Background: a round aluminium pan is held at 1 °C above motors and wiring. Its bare underside would sweat and drip on them, so it needs insulating.

Requirements, from the pan's axis and underside, y rearward:
- Pan radius 130.5. A separate foam strip wraps its edge and hangs 9 below it.
- Insulation already fitted round the blocks has its top 9 below the pan. No open air may remain between.
- Four cold blocks, 44 x 62 with 2 mm corners, rise to the pan at x ±74, y ±42.
- A 12 mm shaft turns on the axis, in a 13 mm hole through the pan.
- A temperature sensor, 15 long and 4 thick, is screwed to the pan at x -68, y 0 and points left. Its lead leaves downward.
- A hose nipple with a 10 mm hexagon hangs at x -14.5, y -121.5.
- The part stays on the pan when the pan is lifted out. 400 a year.

Closed-cell foam is the natural choice, because open cells would soak up the condensate. A 9 mm sheet only just fills the space between the pan and the foam below: one that is 0.5 thin leaves a gap of 0.5 for damp air. So the part is cut from 10 mm sheet, which the pan presses down by 1, and one that is 0.5 thin still by 0.5.

All its edges are vertical, so one stroke of a steel-rule die makes the part. The disc has a radius of 130, 0.5 inside the pan's edge, and is glued to the pan.

The four windows match the cold blocks exactly, to close round them without a gap. On the left a 26 mm wide opening joins two of these windows and leaves room for the sensor and its lead. The centre hole is 15 across, 1.5 clear of the shaft all round, so foam never rubs on it. A hole of 20 leaves a ring of bare pan 3.5 wide round the pan's own hole, which would drip down the shaft. With 15, the 1 of pan left bare lies at the top of a narrow slit, where air hardly moves.

At the nipple a slot 12 wide runs out through the edge. The small bare patch there is the price of reaching the hose. It would sweat over the wiring, and so would the 26 x 22 of bare pan between the two windows at the sensor. So both are packed to the sheet's full depth with non-setting insulating putty: the sensor's opening before the pan is lowered, keeping the windows clear, and the slot once the hose is on. The putty stays soft: before the pan is lifted out it is dug from the slot to free the hose, and afterwards the slot is packed again.

CAD program (FreeCAD, mm):

```python
"""Foam floor. Its x and y count from the pan's axis, but the y of ELEMENTS and PAN_DRAIN from 149 in front of it; the pan's underside is at z = 93, and the foam, drawn unsqueezed, hangs from it down to 83."""

import FreeCAD as App
import Part
from FreeCAD import Vector

BARB_X = 14.5
TRAY_Y = 149
SINK_X = 74
ELEMENT_Y = 42
BLOCK_W = 44
BLOCK_L = 62
ELEMENTS = [Vector(s * SINK_X, TRAY_Y + e * ELEMENT_Y, 0) for s in (-1, 1) for e in (-1, 1)]
PAN_LOW = 93
PAN_T = 3.5
PAN_R = 127
PAN_DRAIN = (-BARB_X, 27.5)
FOAM_FLOOR = 10  # the sheet; the pan squeezes it to 9 on the foam below


def centred_box(width, length):
    return Part.makeBox(width, length, FOAM_FLOOR, Vector(-width / 2, -length / 2, 0))


foam = Part.makeCylinder(PAN_R + PAN_T - 0.5, FOAM_FLOOR)
shaft_hole = Part.makeCylinder(7.5, FOAM_FLOOR)  # 1.5 clear of the shaft

block = centred_box(BLOCK_W, BLOCK_L)
block = block.makeFillet(2, [e for e in block.Edges if e.BoundBox.ZLength > FOAM_FLOOR / 2])
openings = [block.translated(p) for p in ELEMENTS]

# room for the thermistor; packed with putty before the pan is lowered
openings.append(centred_box(26, 2 * ELEMENT_Y).translated(Vector(-SINK_X, TRAY_Y, 0)))

# packed with putty once the hose is on
slot = centred_box(12, 10).multiFuse([
    Part.makeCylinder(6, FOAM_FLOOR, Vector(0, y, 0)) for y in (-5, 5)
]).removeSplitter()
openings.append(slot.translated(Vector(PAN_DRAIN[0], PAN_DRAIN[1] - 5, 0)))

foam = foam.cut([shaft_hole] + [o.translated(Vector(0, -TRAY_Y, 0)) for o in openings])
foam = foam.removeSplitter()

result = foam.translated(Vector(0, 0, PAN_LOW - FOAM_FLOOR))
Part.show(result)
```
